A position switch sits on the round barrel of an air cylinder, held by a steel band that runs under the barrel. This part joins the band's two ends above the switch and tightens it. Heights are from the barrel's axis.

- Switch: 11 mm wide, 26 long, flat top at 29 mm.
- Band: stainless, 8 mm wide and 0.5 thick. Each end comes up beside the switch, turns inward at 30 mm and ends in a hook that stands 3 mm up.
- Tightening: an M4 screw presses on the switch's top and so lifts this part, with about 125 N. A clinch nut, hardened so that it can be pressed into stainless sheet, carries the thread. It needs a 5.4 mm hole in metal at least 1 mm thick, and stands 2 mm deep inside.
- The user slackens the screw to move the switch.
- Oil mist and damp; 3,000 a year.

Lifting both band ends evenly needs one leg on each side of the switch and a bridge for the screw. That is a U, cut by laser from 1 mm stainless 304 and bent twice.

The inside is 11.4 mm wide, so the legs straddle the 11 mm switch with 0.2 mm on each side and keep it straight. The legs reach down to 26 mm above the axis, 3 mm below the switch's top, so it can't slip out sideways. The bridge's top lies at 36 mm, which leaves room for the clinch nut above the hooks.

Each leg has a slot 8.6 x 1.2 mm, starting at 30 mm, for the 8 x 0.5 mm band. The 4 mm of leg below the slot lifts the band. With half of 125 N on an 8.6 mm span it bends at about 25 MPa. At 15 mm long, the clamp keeps 3.2 mm of metal at each end of the slot.

The model, in FreeCAD:

```python
"""Band clamp."""

import FreeCAD as App
import Part
from FreeCAD import Vector

CLAMP_L, CLAMP_INSIDE, CLAMP_T, CLAMP_R, CLAMP_TOP, CLAMP_LEG = 15, 11.4, 1, 1, 36, 10
CLAMP_SLOT = (8.6, 1.2)
SLOT_H = 30
CLINCH_HOLE = 5.4

outside = CLAMP_INSIDE / 2 + CLAMP_T
base = CLAMP_TOP - CLAMP_LEG


def round_topped(width, height, radius):
    """A block standing on the leg ends, its two long top edges rounded."""
    block = Part.makeBox(width, CLAMP_L, height, Vector(-width / 2, -CLAMP_L / 2, base))
    edges = [
        e for e in block.Edges
        if abs(e.CenterOfMass.y) < 1e-6 and e.CenterOfMass.z > base + height / 2
    ]
    return block.makeFillet(radius, edges)


clamp = round_topped(2 * outside, CLAMP_LEG, CLAMP_R + CLAMP_T)
clamp = clamp.cut(round_topped(CLAMP_INSIDE, CLAMP_LEG - CLAMP_T, CLAMP_R))

slot = Part.makeBox(2 * outside, *CLAMP_SLOT, Vector(-outside, -CLAMP_SLOT[0] / 2, SLOT_H))
clamp = clamp.cut(slot)

hole = Part.makeCylinder(CLINCH_HOLE / 2, CLAMP_T, Vector(0, 0, CLAMP_TOP - CLAMP_T))
clamp = clamp.cut(hole)

result = clamp.removeSplitter()
Part.show(result)
```
